Five pressure gauges and a pressure switch stand in a row on a tank's lid. This part holds them and joins them to their oil lines.

Datum: the lid's top face, on the row's centre line; y runs along the row.

- Gauges at y = -255, -155, -55, 45 and 145, the switch at 200. Each has a G1/4 stud from above, which seals on a copper ring on a flat floor 15 mm down.
- Lines come in from one side, 12 mm above the lid, at y = -255, -155, -55, 45 and 130, in G1/8 fittings. The last feeds both the fifth gauge and the switch.
- Two M6 lid screws pass through at y = ±100. M6 threads in the lid at y = -205 and -5 hold the part when those are out.
- A tray rim stands 22 mm from the centre line, on the other side.
- Pressure up to 75 bar.
- 200 a year.

Everything lies on one line, so a square bar with holes from the top, one side and one end is enough. I saw it from bright C45, 35 x 35 x 501 mm. The bright faces need no milling, and half the width, 17.5 mm, clears the rim by 4.5 mm.

Each gauge port is 15 mm deep with a flat floor. A 5 mm way leads on down to the side port's height. For the shared line, one 8 mm hole is drilled from the rear end, 12 mm above the lid. It meets the ways of the switch and the fifth gauge and the side port at y = 130, and its mouth is tapped G1/8 for a plug. It passes 4 mm under the gauge port's floor, which fixes the bar's height.

Four 6.6 mm holes with 11 mm deep counterbores take the M6 screws. The bar is blackened.

The part in FreeCAD (millimetres):

```python
"""Gauge bar."""

import math
import FreeCAD as App
import Part
from FreeCAD import Vector

G18 = (9.73, 0.907)
G14 = (13.16, 1.337)
CLEAR = {3: 3.4, 4: 4.5, 5: 5.5, 6: 6.6, 8: 9, 10: 11, 16: 17}
TAPPED = {  # core drill, length of the thread, length of the core hole
    G18: (8.8, 10, 12), G14: (11.8, 12.5, 15),
}
CARBIDE_POINT = 140
TANK_TOP = 471
TRAY_T = 3
LID_T = 6
LID_SPACER = (6.4, 12, 2)
LID_Z = TANK_TOP + TRAY_T + LID_SPACER[2] + LID_T
END_SCREW_Y = (-100, 100)
BAR_Y, BAR_W, BAR_H = (-278, 223), 35, 35
GAUGE_Y, SWITCH_Y, SWITCH_LINE_Y = [-255 + 100 * k for k in range(5)], 200, 130
BAR_PORT_Y = [*GAUGE_Y[:-1], SWITCH_LINE_Y]  # the last gauge and the switch share a line
BAR_COUNTERBORE, BAR_CHAMFER, BAR_SIDE_THREAD, BAR_WAY_D, BAR_LINK_D = 11, 1, 9.5, 5, 8
BAR_FIXING_Y = (-205, -5)  # tapped in the lid itself: they hold the gauge bar when the lid's screws are out
GAUGE_STUD_L = 13
GAUGE_RING = (5.4, 9.5, 2)
GAUGE_PORT_L = GAUGE_STUD_L + GAUGE_RING[2]
LINE_Z = 494
X, Y, Z = Vector(1, 0, 0), Vector(0, 1, 0), Vector(0, 0, 1)


def point_length(d, angle):
    return d / 2 / math.tan(math.radians(angle / 2))


def hole_room(mouth, way, cuts, angle):
    """What the cuts of one hole take away. Drilled holes end in the drill's point."""
    pieces = []
    for kind, d, depth in cuts:
        pieces.append(Part.makeCylinder(d / 2, depth, mouth, way))
        if kind == "drill":
            pieces.append(Part.makeCone(d / 2, 0, point_length(d, angle), mouth + way * depth, way))
    return pieces[0].multiFuse(pieces[1:]).removeSplitter()


def bar_drillings():
    """Each G1/4 port on top has a flat floor for its sealing ring, and a way from there down to the height of the G1/8 ports in the side."""
    z, drillings = LINE_Z - LID_Z, []
    for y in (*GAUGE_Y, SWITCH_Y):
        drillings.append((Vector(0, y, BAR_H), -Z, (("drill", BAR_WAY_D, BAR_H - z + 3), ("counterbore", TAPPED[G14][0], GAUGE_PORT_L),
                                                    ("tap", G14[0], TAPPED[G14][1]))))
    for y in BAR_PORT_Y:
        drillings.append((Vector(BAR_W / 2, y, z), -X, (("drill", TAPPED[G18][0], BAR_SIDE_THREAD + 2), ("drill", 4, BAR_W / 2), ("tap", G18[0], BAR_SIDE_THREAD))))
    for y in END_SCREW_Y + BAR_FIXING_Y:
        drillings.append((Vector(0, y, BAR_H), -Z, (("drill", CLEAR[6], BAR_H + 1), ("counterbore", 11, BAR_COUNTERBORE))))
    return drillings


BAR_LINK = (Vector(0, BAR_Y[1], LINE_Z - LID_Z), -Y, (("drill", TAPPED[G18][0], TAPPED[G18][2] + 2), ("drill", BAR_LINK_D, BAR_Y[1] - SWITCH_LINE_Y + 3), ("tap", G18[0], TAPPED[G18][1])))
BAR_DRILLINGS = [*bar_drillings(), BAR_LINK]

bar = Part.makeBox(BAR_W, BAR_Y[1] - BAR_Y[0], BAR_H, Vector(-BAR_W / 2, BAR_Y[0], 0))
bar = bar.makeChamfer(BAR_CHAMFER, [e for e in bar.Edges if e.CenterOfMass.z > BAR_H - 0.01])
for mouth, way, cuts in BAR_DRILLINGS:
    bar = bar.cut(hole_room(mouth, way, cuts, CARBIDE_POINT))

result = bar.removeSplitter()
Part.show(result)
```
